Small job, but there are five in every robot, so 3,000 a year. Where the cable bundle enters or leaves a joint it must be held fast, so that the twisting happens between two fixed points and not at the plugs.

The bundle is braided, 12 to 15 mm thick, and held with an ordinary cable tie. At each place there is a flat metal face with two M3 threads 10 mm apart. Take the point midway between the threads as datum: the bundle's support should stand 9 mm from there, square to the line between them. In the tightest place a cover's inside is 27.5 mm above the face. The bracket must not turn under the bundle's twist. Dry, indoors.

A bent angle does this with one cut and one bend. I use 1.5 mm DC01, which folds easily, laser cut and zinc plated.

The foot is 14 mm long and takes both M3 screws, 5 mm to either side of the middle. Two screws stop it from turning with the bundle. They sit 9 mm from the upright's face, which leaves room for the heads beside the bend.

The upright is 18 mm wide and 24 mm high, so it stays 3.5 mm under the cover. A 10 × 4 mm window, centred 12 mm below the top, takes the tie. Where the bundle crosses the upright, the strap goes through it and over the top edge, and so cannot slip down or off. The bend has an inner radius equal to the sheet's thickness, which soft steel takes without cracking.

The part in CadQuery (millimetres):

```python
"""Short cable bracket.

x = 0 is the upright's face that bears the bundle, and z = 0 the underside of the foot; the brief's datum, midway between the threads, lies at x = -9.
"""

import cadquery as cq

CLEAR = 3.4
TIE_DROP, TIE_WINDOW = 12, (10, 4)

# spots: from the face of the upright; the bend's radius is the thickness
high, t, wide, foot = 24, 1.5, 18, 14
spots = [(-9, 5), (-9, -5)]


def make_bracket(high, t, wide, foot, spots):
    """An angle with a window for a cable tie in its upright."""
    angle = (
        cq.Workplane("XZ")
        .polyline([(-foot, 0), (0, 0), (0, high), (-t, high), (-t, t), (-foot, t)])
        .close()
        .extrude(wide / 2, both=True)
        .edges("|Y")
        .edges(cq.selectors.NearestToPointSelector((0, 0, 0)))
        .fillet(2 * t)
        .edges("|Y")
        .edges(cq.selectors.NearestToPointSelector((-t, 0, t)))
        .fillet(t)
    )
    screw_holes = cq.Workplane("XY").pushPoints(spots).circle(CLEAR / 2).extrude(t)
    window = cq.Workplane("XY").box(4 * t, *TIE_WINDOW).translate((0, 0, high - TIE_DROP))
    return angle.cut(screw_holes).cut(window)


result = make_bracket(high, t, wide, foot, spots)
```
